This part joins the shaft of a very small outrunner motor to its magnet ring, and the propeller sits on it. Heights in mm from the motor's mounting face:

- steel ring: bore 8.0, outside 8.8, top at 7.0
- twelve magnets in the ring, 1.5 wide, tops at 6.1, to be evenly spaced
- stator inside, 7.0 across, with coils up to 6.55 that run hot in bursts
- fixed bush flange, 2.5 across, top at 7.0, on which the part runs
- shaft, 0.996 to 1.000, comes in from below
- propeller hub, seated at 9.0

Pushing a propeller on loads the shaft with up to 70 N, downward through this part. The magnets clear the stator by 0.1. It spins at 60,000 rpm under load. 80,000 are needed a year.

A 0.1 mm air gap leaves no room for run-out, so spigot, recess and shaft hole are cut in one chucking. Aluminium 6061-T6 keeps the spinning mass low. The top is turned next, then windows and notches are milled, and the cap is anodised with the shaft hole plugged: a film 0.01 mm thick would close the hole by about 0.01 mm, more than twice its tolerance.

- **Shaft hole:** 0.985 to 0.989 mm, so the shaft is 0.007 to 0.015 tight over the 2 mm hub, with a chamfer at each mouth. I estimate 90 N of hold against the 70 N push; this needs a test.
- **Spigot:** 7.98 mm outside and 7.3 inside, so it centres the ring and clears the stator.
- **Notches:** twelve in the spigot's end, 1.55 wide and 0.4 deep, space the magnets and stop them at height 6.1.
- **Top:** three pairs of 0.6 mm spokes slope up to a 3 mm hub. The windows between them save weight and let air reach the coils.

The model, in CadQuery:

```python
"""Bell cap."""

import math

import cadquery as cq

SMALL_LEAD_IN = 0.1
SHAFT_D = 1
CAP_BORE = SHAFT_D - 0.015  # reamed, and pressed on
GLUE = 0.02
POLES = 12
MAGNET_W = 1.5
NOTCH_W, NOTCH_H = MAGNET_W + 0.05, 0.4  # notches in the cap's spigot space the magnets
BELL_D = 8.8
RING_BORE = 8
RING_TOP = 7
SPIGOT_H, SPIGOT_D, CAP_RECESS_D = 1.3, RING_BORE - GLUE, 7.3
CAP_RIM_LOW, CAP_RIM_TOP, CAP_CONE_TOP, CAP_HUB_D, CAP_TOP = 7.35, 7.7, 8.7, 3, 9
SPOKE_W, SPOKE_SPREAD, WINDOW_IN_R, WINDOW_OUT_R, WINDOW_CORNER = 0.6, 20, 1.9, 3.5, 0.5


def turned(points):
    """A profile (radius, height), revolved about z."""
    return cq.Workplane("XZ").polyline(points).close().revolve(360, (0, 0, 0), (0, 1, 0))


def polar(radius, degrees):
    angle = math.radians(degrees)
    return radius * math.cos(angle), radius * math.sin(angle)


SPIGOT_END = RING_TOP - SPIGOT_H


def between_spokes(start, end, inner, outer, bottom):
    """The field between the spokes at two angles, rounded for the cutter, from a height to the cap's top."""
    middle = (start + end) / 2
    side_in = math.degrees(math.asin(SPOKE_W / 2 / inner))
    side_out = math.degrees(math.asin(SPOKE_W / 2 / outer))
    return (
        cq.Workplane("XY", origin=(0, 0, bottom))
        .moveTo(*polar(inner, start + side_in))
        .lineTo(*polar(outer, start + side_out))
        .threePointArc(polar(outer, middle), polar(outer, end - side_out))
        .lineTo(*polar(inner, end - side_in))
        .threePointArc(polar(inner, middle), polar(inner, start + side_in))
        .close()
        .offset2D(-WINDOW_CORNER)
        .offset2D(WINDOW_CORNER)
        .extrude(CAP_TOP - bottom)
    )


spigot, recess, bore = SPIGOT_D / 2, CAP_RECESS_D / 2, CAP_BORE / 2
cap = turned([
    (bore, RING_TOP + SMALL_LEAD_IN),
    (bore + SMALL_LEAD_IN, RING_TOP),
    (recess, RING_TOP),
    (recess, SPIGOT_END),
    (spigot, SPIGOT_END),
    (spigot, RING_TOP),
    (BELL_D / 2, RING_TOP),
    (BELL_D / 2, CAP_RIM_TOP),
    (CAP_HUB_D / 2, CAP_CONE_TOP),
    (CAP_HUB_D / 2, CAP_TOP),
    (bore + SMALL_LEAD_IN, CAP_TOP),
    (bore, CAP_TOP - SMALL_LEAD_IN),
])

# three narrow and three wide windows between three pairs of spokes; the wide fields run out through the rim
narrow = (-SPOKE_SPREAD, SPOKE_SPREAD)
wide = (SPOKE_SPREAD, 120 - SPOKE_SPREAD)
cutters = [
    between_spokes(*narrow, WINDOW_IN_R, WINDOW_OUT_R, RING_TOP),
    between_spokes(*wide, WINDOW_IN_R, WINDOW_OUT_R, RING_TOP),
    between_spokes(*wide, WINDOW_IN_R, BELL_D / 2 + WINDOW_CORNER, CAP_RIM_LOW),
]
for cutter in cutters:
    for angle in (0, 120, 240):
        cap = cap.cut(cutter.rotate((0, 0, 0), (0, 0, 1), angle))

notches = (
    cq.Workplane("XY", origin=(0, 0, SPIGOT_END))
    .polarArray(spigot, 0, 360, POLES)
    .rect(2, NOTCH_W)
    .extrude(NOTCH_H)
)
cap = cap.cut(notches)

result = cap
```
